One field in the front wall of a machine cabin needs a skin. The field measures 995 x 673 mm between seam lines, and adjoining skins stop 1 mm short of those lines. With the lower inner corner of the field as datum, the steel frame behind offers a stud up to 2.7 mm in from the inner side, a post from 944 mm to the outer side, a rail up to 13.4 mm high and another from 647.6 mm up. Stud and rails are one welded frame; the post belongs to the cabin's side frame, which is screwed on after the skins are welded. A mechanic must be able to reach through the lower inner part with a tool, which takes a clear opening of at least 240 x 380 mm. People brush against the wall and may lean on it. The cabin shields a 1 kW fibre laser, and a drive shaft turns within arm's reach behind this field, so the wall must be closed while the machine runs. Ten are needed a year, painted.

A flat sheet does this job, and laser cutting gives outline, opening and screw holes in one step. The panel is 1.9 mm DC01, 993 x 671 mm, which leaves 1 mm to each seam line and so a 2 mm joint beside its neighbours.

It is welded to the two rails and the stud through the 2 mm joints, which lie over them, so the sheet needs no holes for plug welds. Runs of 20 mm, 100 mm apart, are enough, ground flush. The post takes no weld; the outer 50 mm of the panel just bear on it.

The stud backs only the last 1.7 mm of the inner edge, and its corner is already rounded there, so the welds along that edge are essential. Held only above and below, the 69 mm strip beside the opening would bend for good when someone leans on it: 200 N in the middle of its 410 mm gives 275 MPa beside the screw hole there, and DC01 can yield from 140 MPa.

The opening is 265 x 410 mm with 6 mm corner radii. It starts 70 mm in from the seam and 18 mm up, just clear of the bottom rail, so the rail does not narrow it. The strip beneath is only 17 mm high, but the rail backs most of it.

Hands pass through the opening, so the cut edges are rounded with an abrasive brush. This also helps the paint hold there.

Through a bare opening, laser light could get out and a hand could reach the shaft, which turns about 400 mm away. So the opening gets a painted cover of 1.9 mm steel, 305 x 445 mm, which laps the panel by 15 mm below and 20 mm on the other sides. Six M5 screws hold it, three down each side, in rivet nuts. Their 7 mm holes in the panel are centred 10 mm outside the opening and 185 mm apart. The cover is a piece of its own, asked of the cabin's designer with 5.5 mm holes to match, and the machine must not run until it is on. The cover comes off only with a tool, and with the mains locked off.

The part in CadQuery (millimetres):

```python
"""Far lower panel. The field's lower inner corner lies at x = 275, y = 372, and the panel's outer face at z = 0."""

import cadquery as cq

SHEET = 1.9
CABIN_Y = 1270
SEAM_Y = 275
SEAM_Z = (160, 372, 1045, 1660)
SEAM = 1
HATCH_Y = (345, 610)
HATCH_Z = (390, 800)
RIVET_NUT_HOLE = 7  # for M5
SCREW_OUT, SCREW_IN = 10, 20  # the cover's screws: out from the opening's sides, in from its top and bottom


def mid(span):
    return (span[0] + span[1]) / 2


def size(span):
    return abs(span[1] - span[0])


def spread(span, by=0):
    """A span (from, to) as a span that is longer at each end."""
    low, high = sorted(span)
    return low - by, high + by


def block(x, y):
    """A box over two spans, as thick as the sheet."""
    return cq.Workplane("XY", origin=(mid(x), mid(y), 0)).box(
        size(x), size(y), SHEET, centered=(True, True, False)
    )


def wall_panel(y, z, *openings):
    """A panel over a field's spans across (y) and up (z), short of its seams, with openings."""
    panel = block(spread(y, -SEAM), spread(z, -SEAM))
    for across, up in openings:
        panel = panel.cut(block(across, up).edges("|Z").fillet(6))
    return panel


screws = [
    (y, z)
    for y in spread(HATCH_Y, SCREW_OUT)
    for z in (*spread(HATCH_Z, -SCREW_IN), mid(HATCH_Z))
]

result = wall_panel((SEAM_Y, CABIN_Y), SEAM_Z[1:3], (HATCH_Y, HATCH_Z)).cut(
    cq.Workplane("XY").pushPoints(screws).circle(RIVET_NUT_HOLE / 2).extrude(SHEET)
)
```
